Air and dust enter a floor robot here, on the way up to its dust bin. Datum: floor under the robot's centre; x aft, z up. The robot drives towards -x.

- Bin inlet: 76 x 8 mm, corner radius 2, centred at x -21. Its foam gasket lies on a face at z 13.8.
- Chassis: flat underside at z 10, with an opening of 79.6 x 11.6 mm round the inlet, up to z 13.8. Pilot holes of 1.7 mm at (-33, ±51), for screws with heads 4.2 mm across and 1.8 mm high.
- Soft TPE scraper behind and beside the inlet: a lip 1.5 mm thick, starting 1.9 mm outside it, under a flange 4 mm wide and 1 mm thick. The part must hold it.
- Free underside: x -54 to 42, 84 mm to each side.
- Sills up to 8 mm high; grit and damp dust.
- 100,000 a year.

The part joins floor, scraper and bin, so it is a plate with a neck, moulded in ABS and parted at the face that meets the chassis.

The neck is 79.2 x 11.2 mm, 0.2 mm clear of the chassis all round. It ends at z 13.8, level with the gasket's face, so the foam seals it too. Inside, it matches the bin's 76 x 8 mm, so the dust's path stays straight.

The plate is 2.4 mm thick, so its underside is at z 7.6. A sill of 8 mm would strike it, so the front edge slopes up to z 9.3 over 7 mm. A second, shallow ramp leads air and crumbs into the slot.

A stepped groove traps the scraper's flange between plate and chassis, so it needs no glue.

The screw heads sit in recesses only 0.6 mm deep, which leaves 1.8 mm of plate to clamp. They stand 1.2 mm below the plate, at z 6.4, where a sill of 8 mm would strike them by 1.6 mm. So each head has a rib in front of it, 5 mm wide, that leaves the plate's slope at z 8.8 and runs down to z 6.4 at x -35.6, 0.5 mm in front of the head. The sill meets the rib first, which lifts the robot until the head is clear.

The part in OpenSCAD (millimetres):

```openscad
// Suction mouth.

$fn = 96;

DRAFT = 1;  // degrees, on the neck's outside; the plate's edge, the low ribs, the groove and the screw holes have none
FINE_DRAFT = 0.6;  // on the opening through plate and neck
WALL = 2.4;
UNDER_Z = 10;
SMALL = [2.2, 6.5, 4.2, 1.8, 1.7, 2.5, 4.6];
HOLE = 5;
MOUTH_X = -21;
MOUTH_L = 8;
MOUTH_W = 76;
MOUTH_R = 2;
NECK = 1.6;
MOUTH_SCREWS = [for (s = [-1, 1]) [-33, s * 51]];
MOUTH_GRIP = 1.8;
SCRAPER_T = 1.5;
SCRAPER_SET = 1.9;
BIN_Z = [16.6, 63.7];
PORT_GASKET = [4, 2.8];
INLET_Z = BIN_Z[0] - PORT_GASKET[1];

under = UNDER_Z - WALL;
front = MOUTH_X - MOUTH_L / 2;
back = MOUTH_X + MOUTH_L / 2;
lip = front - 20;
heel = back + 9.5;
eps = 0.01;

function lean(height, draft = DRAFT) = height * tan(draft);

module mouth_plan(grow = 0) {
    translate([MOUTH_X, 0])
        offset(r = MOUTH_R + grow)
            square([MOUTH_L - 2 * MOUTH_R, MOUTH_W - 2 * MOUTH_R], center = true);
}

// The mouth's plan, true to size at z0 and narrowing up to z1; it starts eps below z0.
module mouth_pad(grow, z0, z1, draft = DRAFT) {
    r = MOUTH_R + grow;
    hull()
        for (x = [front + MOUTH_R, back - MOUTH_R], y = [-1, 1] * (MOUTH_W / 2 - MOUTH_R))
            translate([x, y, z0 - eps])
                cylinder(h = z1 - z0 + eps, r1 = r + lean(eps, draft), r2 = r - lean(z1 - z0, draft));
}

// A band round the back and the ends of the mouth.
module scraper_plan(inner, outer) {
    intersection() {
        difference() {
            mouth_plan(outer);
            mouth_plan(inner);
        }
        translate([MOUTH_X - 1.5, -MOUTH_W])
            square([1.5 - MOUTH_X, 2 * MOUTH_W]);
    }
}

// Extrudes an (x, z) profile to both sides of y = 0.
module across(width) {
    rotate([90, 0, 0])
        linear_extrude(width, center = true)
            children();
}

module flange() {
    translate([0, 0, under])
        linear_extrude(WALL)
            offset(r = 5) offset(delta = -5)
                polygon([[lip, -57], [front, -57], [heel, -46], [heel, 46], [front, 57], [lip, 57]]);
}

module bore(d, mouth, end) {
    for (p = MOUTH_SCREWS)
        translate([p[0], p[1], mouth - eps])
            cylinder(h = end - mouth + eps, d = d);
}

module screw_ribs() {
    crest = MOUTH_SCREWS[0][0] - SMALL[2] / 2 - 0.5;
    for (p = MOUTH_SCREWS)
        translate([0, p[1], 0])
            across(5)
                polygon([
                    [lip + 0.5, UNDER_Z - 0.7],
                    [crest, UNDER_Z - MOUTH_GRIP - SMALL[3]],
                    [crest, UNDER_Z - 0.7]
                ]);
}

difference() {
    union() {
        difference() {
            union() {
                flange();
                mouth_pad(NECK, UNDER_Z, INLET_Z);
            }
            mouth_pad(0, under, INLET_Z + eps, FINE_DRAFT);
            // ramp into the opening
            across(MOUTH_W - 4)
                polygon([
                    [front - 12, under - eps], [front + 1, under - eps],
                    [front + 1, under + 1.4], [front - 12, under]
                ]);
            // ramp for sills
            across(2 * MOUTH_W)
                polygon([
                    [lip - eps, under - eps], [lip + 7, under - eps], [lip + 7, under],
                    [lip, UNDER_Z - 0.7], [lip - eps, UNDER_Z - 0.7]
                ]);
        }
        // ribs that lead sills under the screw heads
        screw_ribs();
    }
    translate([0, 0, UNDER_Z - 1])
        linear_extrude(1 + eps)
            scraper_plan(SCRAPER_SET - 0.05, SCRAPER_SET + 4.1);
    translate([0, 0, under - eps])
        linear_extrude(WALL - 1 + 2 * eps)
            scraper_plan(SCRAPER_SET - 0.05, SCRAPER_SET + SCRAPER_T + 0.05);
    bore(SMALL[2] + 0.6, under, UNDER_Z - MOUTH_GRIP);
    bore(SMALL[HOLE], under, UNDER_Z + eps);
}
```
